A toy drone's power switch is a tact switch inside the body, at (0, 10) mm with its plunger's top at z = 25.1, and it needs 1.6 N over 0.25 mm; design what the finger presses. The shell has a keyhole for it: a round opening of 8 mm centred on (0, 12.8), running back into a slot 5.26 mm wide through the tail wall, whose outer face is at y = 16.9, with a seat at z = 20.5 and gripping flanks up to z = 23. The top should lie flush with the domed surround (part of a ball of 105.7 mm radius centred at (0, 0, -76.7)), at z = 28.2 over the opening's centre, come back by itself, never hold the switch down, and show what it's for without print; we make 300,000 a year.

One ABS moulding does the work of cap, hinge and return spring. A leg 5.2 mm wide drops into the tail slot and is cemented over its lowest 2.5 mm. Above that it is free to bend for about 3.8 mm, and carries a tongue 1.05 mm thick with a round end of 7 mm. The tongue has 0.5 mm of air round its end.

A 1.7 mm stem under the tip stops 0.2 mm above the plunger, so the switch is not preloaded. A full press is then 0.45 mm at the stem. Leg and tongue give roughly 0.16 mm a newton, so right over the stem that takes about 3 N, plus 1.6 N for the switch. On the middle of the symbol, 2.8 mm nearer the leg, a newton moves the stem only about 0.08 mm, so a finger there needs (0.45 + 1.6 x 0.16) / 0.08, or about 9 N: a firm push.

The power symbol is sunk 0.2 mm into the top, with strokes 0.5 mm wide, so it needs no printing. The stem and the underside draw straight down and the top straight up, so the mould has no slides. The leg's flanks and inner face, 6 to 7 mm high, would drag if they stood upright, so they lean by 0.5 degrees and the leg narrows toward its foot. It is 5.2 mm wide where the gripping flanks end, which leaves 0.03 mm a side for the cement, and 5.16 mm at the foot; with a foot of 5.2 mm only 0.01 mm a side would be left up there. The lean also takes 0.05 mm off the foot's thickness, which is 1.1 mm.

The part in FreeCAD (millimetres):

```python
"""Power button."""

import math
import FreeCAD as App
import Part
from FreeCAD import Vector

DRAFT, FINE_DRAFT = 1.0, 0.5
SEAM_Z = 14.5  # where the two shells meet
END = 16.9
DECK_Z, DECK_R = 28.3, 105  # apex and radius of the domed deck
RAISED = 0.7  # button surround above the deck
BUTTON_Y = 12.8
SURROUND_R = 5.9
BUTTON_R = 3.5
BUTTON_NECK = 5.16  # at the foot; 5.2 where the slot's grip ends
BUTTON_ROOT_Y = 15.7  # at the foot; 15.65 under the tongue
BUTTON_WALL = 1.05
BUTTON_FOOT_Z = 20.5
BUTTON_IDLE = 0.2
STEM_D = 1.7
SYMBOL_R, SYMBOL_W, SYMBOL_DEPTH = 2.5, 0.5, 0.2
BOARD_T = 0.8
FLIGHT_Z = 21.8
SWITCH_Y = 10
SWITCH_H = 1.6
PLUNGER_H = 0.9
UP = Vector(0, 0, 1)


def dome(lift=0.0):
    """The ball whose cap is the deck, or lies so far above it."""
    ball = Part.makeSphere(DECK_R + lift)
    ball.rotate(Vector(0, 0, 0), Vector(1, 0, 0), 90)
    ball.translate(Vector(0, 0, DECK_Z - DECK_R))
    return ball


def drafted_block(tail_y, z, draft):
    """A block as wide as the surround, whose tail face leans inward from tail_y at its foot."""
    x, front_y = -SURROUND_R, BUTTON_Y - SURROUND_R
    top_y = tail_y - DECK_Z * math.tan(math.radians(draft))
    profile = Part.makePolygon([
        Vector(x, front_y, z),
        Vector(x, tail_y, z),
        Vector(x, top_y, z + DECK_Z),
        Vector(x, front_y, z + DECK_Z),
        Vector(x, front_y, z),
    ])
    return Part.Face(profile).extrude(Vector(2 * SURROUND_R, 0, 0))


def button_surround():
    """The surround's tail wall and top, which bound the button."""
    boss = drafted_block(END, SEAM_Z, DRAFT).common(dome(RAISED))
    rim = [e for e in boss.Edges
           if e.CenterOfMass.y > END - 1 and e.CenterOfMass.z > DECK_Z - 2]
    return boss.makeFillet(0.8, rim)


def button_block():
    """The round end and the leg, whose flanks lean so that it narrows toward its foot and draws out of the mould."""
    end = Part.makeCylinder(BUTTON_R, DECK_Z, Vector(0, BUTTON_Y, BUTTON_FOOT_Z))
    foot = BUTTON_NECK / 2
    top = foot + DECK_Z * math.tan(math.radians(FINE_DRAFT))
    profile = Part.makePolygon([
        Vector(-foot, BUTTON_Y, BUTTON_FOOT_Z),
        Vector(foot, BUTTON_Y, BUTTON_FOOT_Z),
        Vector(top, BUTTON_Y, BUTTON_FOOT_Z + DECK_Z),
        Vector(-top, BUTTON_Y, BUTTON_FOOT_Z + DECK_Z),
        Vector(-foot, BUTTON_Y, BUTTON_FOOT_Z),
    ])
    leg = Part.Face(profile).extrude(Vector(0, END - BUTTON_Y + 1, 0))
    return end.fuse(leg).removeSplitter()


def power_symbol():
    """The broken ring and the bar, down to the floor of the engraving."""
    r = SYMBOL_W / 2
    center = Vector(0, BUTTON_Y, BUTTON_FOOT_Z)
    reach = SYMBOL_R * math.sqrt(0.5)
    ring = Part.Wire([
        Part.makeCircle(SYMBOL_R + r, center, UP, 135, 405),
        Part.makeCircle(r, center + Vector(reach, reach, 0), UP, 45, 225),
        Part.makeCircle(SYMBOL_R - r, center, UP, 135, 405),
        Part.makeCircle(r, center + Vector(-reach, reach, 0), UP, -45, 135),
    ])

    middle = center + Vector(0, 1.2, 0)
    half = 3.2 / 2 - r
    bar = Part.Wire([
        Part.makeLine(middle + Vector(r, -half, 0), middle + Vector(r, half, 0)),
        Part.makeCircle(r, middle + Vector(0, half, 0), UP, 0, 180),
        Part.makeLine(middle + Vector(-r, half, 0), middle + Vector(-r, -half, 0)),
        Part.makeCircle(r, middle + Vector(0, -half, 0), UP, 180, 360),
    ])

    ball = dome(RAISED - SYMBOL_DEPTH)
    return [Part.Face(outline).extrude(UP * DECK_Z).cut(ball) for outline in (ring, bar)]


def make_power_button():
    """A tongue on a springy leg, whose foot is cemented into the tail wall; a stem under its tip stands just clear of the switch."""
    stem_z = FLIGHT_Z + BOARD_T + SWITCH_H + PLUNGER_H + BUTTON_IDLE
    # drafted, for the leg's inner face
    underside = drafted_block(BUTTON_ROOT_Y, BUTTON_FOOT_Z, FINE_DRAFT)
    underside = underside.common(dome(RAISED - BUTTON_WALL))
    stem = Part.makeCone(STEM_D / 2, STEM_D / 2 + 0.1, 4, Vector(0, SWITCH_Y, stem_z))
    underside = underside.cut(stem)

    button = button_block().common(button_surround())
    button = button.cut(underside)
    for cutter in power_symbol():
        button = button.cut(cutter)
    return button.removeSplitter()


result = make_power_button()
Part.show(result)
```
